- Ties a sliding carriage to the toothed belt that moves it.
- The belt is 6 mm wide and 0.8 mm thick. Its upper run lies flat on the carriage, teeth down.
- Datum: the belt's centreline on the carriage's top face. The carriage has two M3 threads there, 6.5 mm to either side of the line.
- The carriage's tongue under the belt is 22 mm wide along the belt and ends 11 mm to one side of the centreline. Nothing should overhang it.
- Greatest pull: the motor's 180 N mm on a pulley of 6.4 mm radius, 28 N.
- It must come off again to change the belt.
- One in each product, 200 a year.

Nothing here engages the teeth, so the belt is held by friction on both faces. At an assumed friction of 0.3 that takes 28 / (2 × 0.3) = 47 N of pressure, which two M3 screws exceed many times over.

A flat plate is enough: 3 mm aluminium sheet, laser-cut and tumbled. It measures 20 mm along the belt and 22 mm across, so it stays on the carriage's tongue.

The 3.4 mm holes are 13 mm apart. That leaves 9.6 mm between their edges for the 6 mm belt, so the screws do not rub it. The plate rests on the belt alone and bridges the screws. At 47 N it bends with 47 × 13 / 4 = 153 N mm, about 5 MPa, so 3 mm is plenty for the pull. It is not enough for M3 screws at their usual 1 N m: they press with about 1.7 kN each, 3.3 kN together, and the same sum gives about 360 MPa, where 5052-H32 sheet yields at about 190 MPa. Tighten them to 0.2 N m. That still gives about 670 N, 14 times the 47 N, at 72 MPa.

The model, in OpenSCAD:

```openscad
// Belt clamp. The origin is over the belt's centreline, on the plate's underside:
// z = 0 lies on the belt's back, 0.8 above the carriage's top face.

$fn = 96;

TOP_T = 3;
BELT_Y = -38;
CLAMP_SCREWS = [[0, BELT_Y - 6.5], [0, BELT_Y + 6.5]];
eps = 0.01;

module rounded_rectangle(size, r) {
    offset(r) offset(delta = -r) square(size, center = true);
}

module drill(points, d, depth) {
    for (p = points)
        translate([p[0], p[1], -eps]) cylinder(d = d, h = depth + 2 * eps);
}

difference() {
    linear_extrude(TOP_T) rounded_rectangle([20, 22], 2);
    translate([0, -BELT_Y, 0]) drill(CLAMP_SCREWS, 3.4, TOP_T);
}
```
